Ten arc magnets, 40 mm long, 2.6 mm thick and 32° wide, need a magnetic carrier with an outside of 48 mm between them and a motor shaft. Taking the magnets' front end as datum, the shaft offers a 19.04 mm seat from 8 to 26 mm behind it, with a collar at the front, and two fixed bearing bosses reach in under the magnets: one of up to 37.9 mm from the front, as far as 6 mm, and one of up to 37.4 mm from the rear, forward to 27.5 mm. It turns at 6,000 rpm with 12.1 N m at peak, and 2,000 are needed a year.

The bearing bosses lie under the magnets, so the sleeve is a rim with a web: 48 mm outside, 40 mm long, hollowed to 40 mm at both ends. The recesses are 8 and 14 mm deep. They clear the bosses by at least 1 mm all round and 1.5 mm endways.

The 4 mm rim must carry half of each magnet's flux to its neighbour. With about 0.9 T over a 14 mm wide magnet, that is 0.9 x 7 / 4 = 1.6 T, which soft steel still carries. This rules out aluminium, and also a 3 mm rim, which would need 2.1 T.

The 18 mm web is pressed on the shaft, 0.04 mm tight. At a friction of 0.1 this holds well over 100 N m, so no key is needed.

Free-cutting steel is magnetic enough and quick to turn. Rim and bore are finished in one holding, which keeps the air gap even.

CAD program (CadQuery, mm):

```python
"""Rotor sleeve, drawn about z with its front toward +z. The magnets' front end, from which the brief measures, lies at z = -69."""

import cadquery as cq

EDGE = 0.3
LEAD = 0.5
STACK_Z = -109
ROTOR_L = 40
SLEEVE_D, SLEEVE_BORE, SLEEVE_RECESS, SLEEVE_FRONT, SLEEVE_REAR = 48, 19, 40, -77, -95

sleeve = (
    cq.Workplane("XY", origin=(0, 0, STACK_Z))
    .circle(SLEEVE_D / 2)
    .circle(SLEEVE_BORE / 2)
    .extrude(ROTOR_L)
    .faces(">Z")
    .workplane()
    .hole(SLEEVE_RECESS, STACK_Z + ROTOR_L - SLEEVE_FRONT)
    .faces("<Z")
    .workplane()
    .hole(SLEEVE_RECESS, SLEEVE_REAR - STACK_Z)
    .faces("<Z or >Z")
    .edges()
    .chamfer(EDGE)
    .edges(cq.selectors.RadiusNthSelector(0))
    .chamfer(LEAD)
)

result = sleeve
```
